A soft 11 mm water hose runs along the outside of a small clock's wall in a square channel that keeps its jet level, and this part forms both the channel's floor and its roof, so two are needed a year. From the channel's closed end board, the hose's bend finishes at 31 mm and the back of the nozzle on its end stands at 73.5 mm. A 5 mm thick side strip closes the channel with its inner face 11.5 mm from the wall, and has one 23.5 mm wide finger, centred at 35.25 mm, that passes up and down through this part; the jet pushes back with about 0.12 N, and occasional drips are likely.

The jet's push is negligible. The plate's task is to hold the hose straight, so length matters more than strength. Laser-cut 5 mm plywood, varnished against drips, is stiff enough and gives a good glue edge against the wall.

The plate is 70.5 mm long. It stops 3 mm short of the nozzle and supports the first 39.5 mm of hose after the bend, where the hose can be bedded and aimed. It is 16.5 mm deep: 11.5 mm of channel plus the 5 mm strip. The strip can therefore be glued to it on both sides of the finger.

A notch 23.7 mm wide and 5 mm deep in the middle of the outer edge takes the finger with 0.2 mm play. It sets the strip's position along the wall and its distance from it, so no jig is needed. The outline is symmetrical, and the same piece serves as floor and roof.

The part in CadQuery (millimetres):

```python
"""Housing plate. Top and bottom of the nozzle housing; y = 0 lies against the box's wall, and x = 0 is the middle of the length, 35.25 from the end board."""

import cadquery as cq

PLY = 5
GLUE_PLAY = 0.2
CHANNEL_W = 11.5
HOUSING_L = 70.5

plate = (
    cq.Workplane("XY")
    .box(HOUSING_L, CHANNEL_W + PLY, PLY, centered=(True, False, False))
    .translate((0, -(CHANNEL_W + PLY), 0))
)
notch = (
    cq.Workplane("XY")
    .box(HOUSING_L / 3 + GLUE_PLAY, PLY, PLY, centered=(True, False, False))
    .translate((0, -(CHANNEL_W + PLY), 0))
)

result = plate.cut(notch)
```
